The rear bearings of a spindle must follow the shaft as it warms and grows about 0.2 mm. This part holds them, two 47 mm outer rings with a spacer, 28 mm long in all, and slides in a bronze bush of 54.982 mm bore. The housing opens to a 75 mm well 25 mm behind the hub's front face.

In the well, six 5 mm springs on a 68 mm circle, every 60 degrees from 0, push with 180 N in all on a plate fixed behind this part. The plate's three M3 screws lie on a 64 mm circle at 90, 210 and 330 degrees. A 3 mm pin stands at 30 degrees on the 68 mm circle, and motor leads pass at 270 degrees. The radial load is 121 N. 2,000 a year.

A sliding fit must be free yet nearly without play, so the outside is ground to 54.97 mm: 0.012 mm of play in the bush. Two shallow grooves hold grease. The 26 mm slide is 1 mm longer than the bush side of the housing, so a 74 mm flange stops it after 1 mm of forward travel. The warming shaft moves it rearward, away from that stop.

42CrMo4 expands like the bearing rings, which keeps the 47.004 mm seat true when warm. The rings rest on a front floor with a 41 mm opening. The seat is 27.98 mm deep, so the 28 mm stack stands 0.02 mm proud and the plate clamps it.

The flange is 5 mm thick. Six 6 mm notches let the springs through to the plate, a 10 mm notch clears the leads, and a 3.2 mm hole on the pin stops rotation. The piece is turned, milled and tapped, then ground inside and out.

The model, in CadQuery:

```python
"""Rear seat."""

import cadquery as cq

M3 = (3, 0.5)
SLIDE = 0.03
BEARING_PLAY = 0.004
NIP = 0.02  # the seat's depth is ground to fit, so that the outer rings are clamped
GRIND_RELIEF = 2
EDGE = 0.3
LEAD_IN = 0.5
PIN_D = 3
REAR_D, REAR_WIDTH, REAR_OUTER = 47, 12, 40  # 7005C
REAR_SPACER_L = 4
SEAT_BORE = REAR_OUTER + 1
REAR_SET = 2 * REAR_WIDTH + REAR_SPACER_L
SEAT_FLOOR = 3
BUSH_BORE = 55
SEAT_D, SEAT_L, SEAT_FLANGE_L, REAR_BORE = 74, SEAT_FLOOR + REAR_SET, 5, REAR_D + BEARING_PLAY
SLIDE_D, SLIDE_L = BUSH_BORE - SLIDE, SEAT_L - SEAT_FLANGE_L  # pressed in, the bush closes by 0.018 and leaves 0.012 of play
SPRING_CIRCLE, SPRING_ANGLES = 68, range(0, 360, 60)
SPRING_D = 5
PLATE_CIRCLE = 64
PLATE_ANGLES = range(90, 360, 120)
PIN = 30
LEADS = 270
SPRING_NOTCHES, LEAD_NOTCH = (SPRING_CIRCLE, SPRING_ANGLES, SPRING_D + 1), (SPRING_CIRCLE - 2, [LEADS], 10)

slide_r, groove_r, flange_r = SLIDE_D / 2, (BUSH_BORE - 0.6) / 2, SEAT_D / 2
bore_r, rear_r, recess_r = SEAT_BORE / 2, REAR_BORE / 2, (REAR_D + 0.5) / 2
floor = SEAT_FLOOR + NIP

outside = [(slide_r - LEAD_IN, 0), (slide_r, LEAD_IN)]
for z in (7, 15):  # the first two hold grease
    outside += [(slide_r, z), (groove_r, z), (groove_r, z + GRIND_RELIEF), (slide_r, z + GRIND_RELIEF)]
outside += [
    (slide_r, SLIDE_L - GRIND_RELIEF),
    (groove_r, SLIDE_L - GRIND_RELIEF),
    (groove_r, SLIDE_L),
    (flange_r - EDGE, SLIDE_L),
    (flange_r, SLIDE_L + EDGE),
    (flange_r, SEAT_L - EDGE),
    (flange_r - EDGE, SEAT_L),
]
bore = [
    (rear_r + LEAD_IN, SEAT_L),
    (rear_r, SEAT_L - LEAD_IN),
    (rear_r, floor + GRIND_RELIEF),
    (recess_r, floor + GRIND_RELIEF),
    (recess_r, floor),
    (bore_r, floor),
    (bore_r, EDGE),
    (bore_r + EDGE, 0),
]


def notches(circle, angles, width):
    """Round-ended notches that open outward."""
    return (
        cq.Workplane("XY")
        .polarArray(circle / 2 + width, angles[0], 360, len(angles))
        .slot2D(3 * width, width)
        .extrude(SEAT_L)
    )


seat = (
    cq.Workplane("XZ")
    .polyline(outside + bore)
    .close()
    .revolve(360, (0, 0, 0), (0, 1, 0))
    .cut(notches(*SPRING_NOTCHES))
    .cut(notches(*LEAD_NOTCH))
)

top = cq.Workplane("XY", origin=(0, 0, SEAT_L))
seat = (
    seat.copyWorkplane(top)
    .polarArray(PLATE_CIRCLE / 2, PLATE_ANGLES[0], 360, len(PLATE_ANGLES))
    .hole(M3[0], SEAT_FLANGE_L)
    .copyWorkplane(top)
    .polarArray(SPRING_CIRCLE / 2, PIN, 360, 1)
    .hole(PIN_D + 0.2, SEAT_FLANGE_L)
)

result = seat
```
